- Short wing section between a drone's fixed inner wing and its removable outer wing.
- Datum: main spar axis at the inner wing's end face. The outer wing's face is 137 mm outboard.
- Inner wing section, a permanent joint: from 111 mm ahead to 111 mm aft, 28 mm thick. Outer wing section: 69 mm ahead to 124 mm aft, 26 mm thick, its leading edge 5 mm and its trailing edge 6 mm lower.
- Carbon spars: 18 mm on the datum, ending 134.5 mm out; 8 mm, 57 mm aft and 8.5 mm down, ending 120 mm out. They are glued at the aircraft's middle, 338 mm inboard.
- From the outer wing come a joiner into the main spar's bore; a 5.9 mm pin, 12 mm long, in line with the rear spar, which sets the incidence; a tongue 20 x 11 x 8 mm, 43 mm ahead, its top 3 mm up, locked by an M3 screw head from above, 12 mm inboard of the outer wing's face; and a plug for a 12 x 7 x 8 mm socket, 22 mm ahead.
- Bending at the joint 15 N m, carried by the spar. -10 to 40 °C.
- 40 a year.

Since the spar takes the bending, the stub has two jobs: keeping the wing's shape, and placing the outer wing without forcing it.

The pin's seat is a slot, 6.1 mm high and 7.3 mm long. Upright it leaves 0.2 mm of play, which at 57 mm from the joiner is 0.2° of incidence. Along the chord the pin floats, because the joiner already places the wing there.

Nylon and carbon move differently with temperature, so both spars slide in collars. The stub is bonded only by its shell, to the inner wing. The main bore runs on to the joint face, past the spar's end, so a cold, shortened shell doesn't push on the tube.

Sintered PA12 gives a 0.84 mm skin with ribs, collars, tongue pocket and socket pocket in one piece. Two 0.9 mm ribs hold the skin's shape, and each end has a 1.2 mm rib for bonding or abutting. A 6 mm hole in the top admits the lock screw's head, and a drain lets water out.

The model, in CadQuery:

```python
"""Wing stub starboard.

The origin is on the aircraft's centre plane: x to port, y aft, z up. The brief's datum is at (-338, 75, 235).
The stub is drawn on the port side, at positive x, and mirrored at the end.
"""

import math
import cadquery as cq

GLUE = 0.3  # play across a bonded or sliding seat in a sintered piece
GAP = 0.3  # between shells that come apart
FAR = 600  # a cut that goes right through
BAND_SKIN, TRAILING_EDGE = 0.84, 0.9  # measured upright, so it is more where the skin slopes to the band
RIB = 0.9
END_RIB = 1.2
RIB_FLANGE = 3.2
STUB_X, JOINT_X = 338, 475
BAND_ROWS = [  # the band at the wing joint lies 4 lower than the wing beside it
    (STUB_X, -36, 239, 186, 216, 28, 3.5),
    (462, 0, 238, 195, 214, 26, 3.8),
    (472, 5, 234, 198, 210, 26, 4.2),
    (553, 27, 231, 215, 210, 25, 4.2),
]
STUB_RIBS = (400, 452)
GUTTER = 0.88  # the ribs end at this fraction of the chord, so that water runs to the drains
STUB_DRAINS = [(469, 190)]
SLEEVE_WALL = 1.2
COLLAR = 8
END_FLOAT = 2.5
MAIN_SPAR_D = 18
MAIN_SPAR_Y = 75
MAIN_SPAR_Z = 235
REAR_SPAR_D = 8
REAR_SPAR_Y = 132
REAR_SPAR_Z = 226.5
MAIN_SPAR_HALF, REAR_SPAR_HALF = JOINT_X - END_FLOAT, 458
WING_PIN_OUT = 13
WING_PIN_SLOT = (7.3, 6.1)
OUTER_SPAR_ROOT_Y = 98
LOCK_X, LOCK_Y, LOCK_TOP, LOCK_TAB, LOCK_HOLE = 463, 32, 238, (20, 11, 8), 6  # tongue of the outer panel, locked by the head of its screw
WING_PLUG_Y, WING_PLUG_Z = 53, 235
DRAIN_D = 2.5
SIGNAL_PLUG_SIZE = (12, 7, 8)


def slab(x0, x1, y0, y1, z0, z1):
    return cq.Workplane("XY").box(x1 - x0, y1 - y0, z1 - z0, centered=False).translate((x0, y0, z0))


def rod(start, end, d):
    way = cq.Vector(end) - cq.Vector(start)
    return cq.Workplane(obj=cq.Solid.makeCylinder(d / 2, way.Length, cq.Vector(start), way))


def steps(first, last, count):
    return [first + (last - first) * k / (count - 1) for k in range(count)]


def wing_row(x):
    """The row at any station, on straight lines between the given rows."""
    a, b = next((a, b) for a, b in zip(BAND_ROWS, BAND_ROWS[1:]) if x < b[0])
    t = (x - a[0]) / (b[0] - a[0])
    return tuple(u + t * (v - u) for u, v in zip(a, b))


def curve(points, ways=None):
    return cq.Edge.makeSpline(points, tangents=ways, parameters=list(range(len(points))), scale=False)


def foil_point(row, s, side, wall=0):
    """On a NACA four-digit aerofoil at the fraction s of its chord: side 1 is the top, -1 the underside; wall goes inward."""
    x, y0, z0, y1, z1, thick, camber = row

    def height(s):
        half = 5 * (0.2969 * math.sqrt(s) - 0.126 * s - 0.3516 * s**2 + 0.2843 * s**3 - 0.1036 * s**4)
        rise = camber / 100 * (y1 - y0) * (1 - ((s - 0.4) / (0.4 if s < 0.4 else 0.6)) ** 2)
        return z0 + s * (z1 - z0) + rise + side * (thick * half + TRAILING_EDGE / 2 * s)

    slope = (height(s + 1e-4) - height(s)) / (1e-4 * (y1 - y0))
    return cq.Vector(x, y0 + s * (y1 - y0), height(s) - side * wall * math.hypot(1, slope))


def foil(row, wall=0):
    """The outline of an aerofoil, or with a wall that of the room inside it."""
    if not wall:
        top, under = ([foil_point(row, r * r, side) for r in steps(0, 1, 9)] for side in (1, -1))
        nose = cq.Vector(0, 0, 5 * 0.2969 * row[5] / 8)
        ends = [(line[-1] - foil_point(row, (1 - 0.001 / 8) ** 2, side)) * 1000 for line, side in ((top, 1), (under, -1))]
        return cq.Wire.assembleEdges([
            curve(top, [nose, ends[0]]),
            cq.Edge.makeLine(top[-1], under[-1]),
            curve(under[::-1], [ends[1] * -1, nose]),
        ])

    def end_of_room(shut, clear):
        for _ in range(24):
            s = (shut + clear) / 2
            shut, clear = (shut, s) if foil_point(row, s, 1, wall).z - foil_point(row, s, -1, wall).z > 0.8 else (s, clear)
        return clear

    first, last = end_of_room(2 * wall / (row[3] - row[1]), 0.3), end_of_room(1, 0.3)
    top, under = ([foil_point(row, r * r, side, wall) for r in steps(math.sqrt(first), math.sqrt(last), 10)] for side in (1, -1))
    return cq.Wire.assembleEdges([
        curve(top),
        cq.Edge.makeLine(top[-1], under[-1]),
        curve(under[::-1]),
        cq.Edge.makeLine(under[0], top[0]),
    ])


def panel(stations, wall=0):
    return cq.Workplane(obj=cq.Solid.makeLoft([foil(wing_row(x), wall) for x in stations], True))


def gutter_y(x):
    """Where the wing's ribs end: short of the trailing edge."""
    row = wing_row(x)
    return row[1] + GUTTER * (row[3] - row[1])


def rib(x, thick, posts):
    """A ring rib, with posts (y, width) where tubes and plugs pass."""
    row = wing_row(x)
    ring = slab(x - thick / 2, x + thick / 2, row[1] - 5, gutter_y(x), row[2] - 40, row[2] + 40)
    return ring.cut(rib_holes(x, thick, posts))


def rib_holes(x, thick, posts):
    outline = foil(wing_row(x), RIB_FLANGE)
    outboard, inboard = (cq.Solid.extrudeLinear(outline, [], cq.Vector(way, 0, 0)) for way in (thick, -thick))
    holes = cq.Workplane(obj=outboard).union(cq.Workplane(obj=inboard))
    for y, width in posts:
        holes = holes.cut(slab(x - 5, x + 5, y - width / 2, y + width / 2, -FAR, FAR))
    return holes


def main_spar_at(x):
    return (x, MAIN_SPAR_Y, MAIN_SPAR_Z)


def rear_spar_at(x):
    return (x, REAR_SPAR_Y, REAR_SPAR_Z)


def tube_seat(axis, d, first, last):
    """A sleeve or collar round a tube, between two stations."""
    return rod(axis(first), axis(last), d + GLUE + 2 * SLEEVE_WALL)


def plug_box(width, length, depth):
    """A block at the wing plug, going inboard from the joint."""
    return cq.Workplane("YZ", origin=(JOINT_X, WING_PLUG_Y, WING_PLUG_Z)).rect(width, length).extrude(-depth)


CENTRE_POSTS = [(MAIN_SPAR_Y, MAIN_SPAR_D + 6), (REAR_SPAR_Y, REAR_SPAR_D + 6)]
# At the wing joint the rib is solid from the nose to behind the outer spar.
JOINT_POSTS = [(OUTER_SPAR_ROOT_Y / 2, OUTER_SPAR_ROOT_Y + 18), CENTRE_POSTS[1]]

steps_down = [row[0] for row in BAND_ROWS[1:3]]

# The room inside the skin, less the ribs, collars and blocks that stand in it
room = panel((STUB_X + END_RIB, *steps_down, JOINT_X - END_RIB), BAND_SKIN)
for x in STUB_RIBS:
    room = room.cut(rib(x, RIB, CENTRE_POSTS))
room = (
    room
    .cut(tube_seat(main_spar_at, MAIN_SPAR_D, MAIN_SPAR_HALF - COLLAR, JOINT_X))
    .cut(tube_seat(rear_spar_at, REAR_SPAR_D, STUB_RIBS[-1] - COLLAR / 2, STUB_RIBS[-1] + COLLAR / 2))
    .cut(slab(STUB_RIBS[-1], JOINT_X, LOCK_Y - 7, LOCK_Y + 7, 200, 260))
    .cut(slab(JOINT_X - WING_PIN_OUT + 3, JOINT_X, REAR_SPAR_Y - 5.5, REAR_SPAR_Y + 5.5, 200, 260))
    .cut(plug_box(*(size + 2.6 for size in SIGNAL_PLUG_SIZE)))
)

stub = (
    panel((STUB_X, *steps_down, JOINT_X))
    .cut(room)
    .cut(rib_holes(STUB_X, 2 * END_RIB, CENTRE_POSTS))
    .cut(rib_holes(JOINT_X, 2 * END_RIB, JOINT_POSTS))
)

# Spar tubes
stub = stub.cut(rod(main_spar_at(STUB_X - 1), main_spar_at(JOINT_X + 1), MAIN_SPAR_D + GLUE))
stub = stub.cut(rod(rear_spar_at(STUB_X - 1), rear_spar_at(REAR_SPAR_HALF + END_FLOAT), REAR_SPAR_D + GLUE))

# Holes through the underside
for x, y in STUB_DRAINS:
    row = wing_row(x)
    middle = foil_point(row, (y - row[1]) / (row[3] - row[1]), 0)
    stub = stub.cut(rod(middle, middle - cq.Vector(0, 0, 15), DRAIN_D))

# Slot for the wing pin
pin_slot = cq.Workplane("YZ", origin=rear_spar_at(JOINT_X)).slot2D(*WING_PIN_SLOT).extrude(-WING_PIN_OUT)
stub = stub.cut(pin_slot)

# Seat of the lock's tongue, and the hole for its screw
length, width, height = LOCK_TAB
stub = stub.cut(slab(
    JOINT_X - length - GAP, JOINT_X + 1,
    LOCK_Y - width / 2 - GAP, LOCK_Y + width / 2 + GAP,
    LOCK_TOP - height - GAP, LOCK_TOP + GAP,
))
stub = stub.cut(cq.Workplane("XY", origin=(LOCK_X, LOCK_Y, LOCK_TOP)).circle(LOCK_HOLE / 2).extrude(20))

# A bonded plug's pocket, with a shoulder, and a way for its leads
width, length, depth = SIGNAL_PLUG_SIZE
stub = stub.cut(plug_box(width + GLUE, length + GLUE, depth).union(plug_box(width - 2, length - 2, depth + 4)))

result = stub.mirror("YZ")
```
